- Gives a servo motor's rotor metal that can be drilled away for balancing, one piece at each end.
- Each must allow 300 g mm of correction.
- It sits on a ground steel shaft of 45 mm and must stay tight at 120 °C and 3,000 rpm.
- Datum: front end of the rotor core, rearward positive. The core ends at 110, followed by a shaft collar 50 across up to 113. The 45 mm seat is free from -7 to 0 and from 113 to 120.
- Magnets lie round the core, 103 mm across; the rotor passes through a stator bore of 106 during assembly.
- 6,000 a year.

Correction is mass times radius, so the metal should lie far out. At 101 mm the plate stays just inside the magnets and passes the stator bore with them. It is 6 thick. A hole of 8, drilled 4 deep at full width with a 140° point, at 45 mm radius, takes out 1.8 g, or 80 g mm; five side by side give about 370. The point ends 0.5 short of the plate's back; a common 118° point would come through.

Next to magnets, brass would be the obvious choice, since steel draws off some flux at their ends. But brass outgrows the shaft by about 0.03 over 100 K, half of the 0.06 interference that I can press on. C45 grows with the shaft and keeps its grip, so I accept the small loss of flux.

It is a plain ring, turned from thick tube and bored to 44.94. Its edges are broken by 0.6, which also leads it on to the seat.

The part in build123d (millimetres):

```python
"""Balancing plate. Its z = 0 is its front face, which lies at -6 from the core's front end on the front plate, and at 113 on the rear one."""

from build123d import *

BALANCE_D, BALANCE_T = 101, 6
CORE_GRIP = 0.06
CORE_D = 45


def outline(points, plane=Plane.XY):
    """A closed outline; a third number rounds that corner."""
    with BuildSketch(plane) as sketch:
        with BuildLine():
            Polyline([p[:2] for p in points], close=True)
        make_face()
        for p in points:
            if len(p) > 2:
                fillet(sketch.vertices().sort_by_distance((*p[:2], 0))[0], p[2])
    return sketch.sketch


def section(points):
    """Half a section of (radius, z), to be revolved about Z."""
    return outline(points, Plane.XZ)


def ring_section(bore, outside, z0, z1, edge=0.0):
    a, b = bore / 2, outside / 2
    if not edge:
        return section([(a, z0), (b, z0), (b, z1), (a, z1)])
    return section([(a + edge, z0), (b - edge, z0), (b, z0 + edge), (b, z1 - edge), (b - edge, z1), (a + edge, z1), (a, z1 - edge), (a, z0 + edge)])


with BuildPart() as plate:
    revolve(ring_section(CORE_D - CORE_GRIP, BALANCE_D, 0, BALANCE_T, 0.6), Axis.Z)

result = plate.part
```
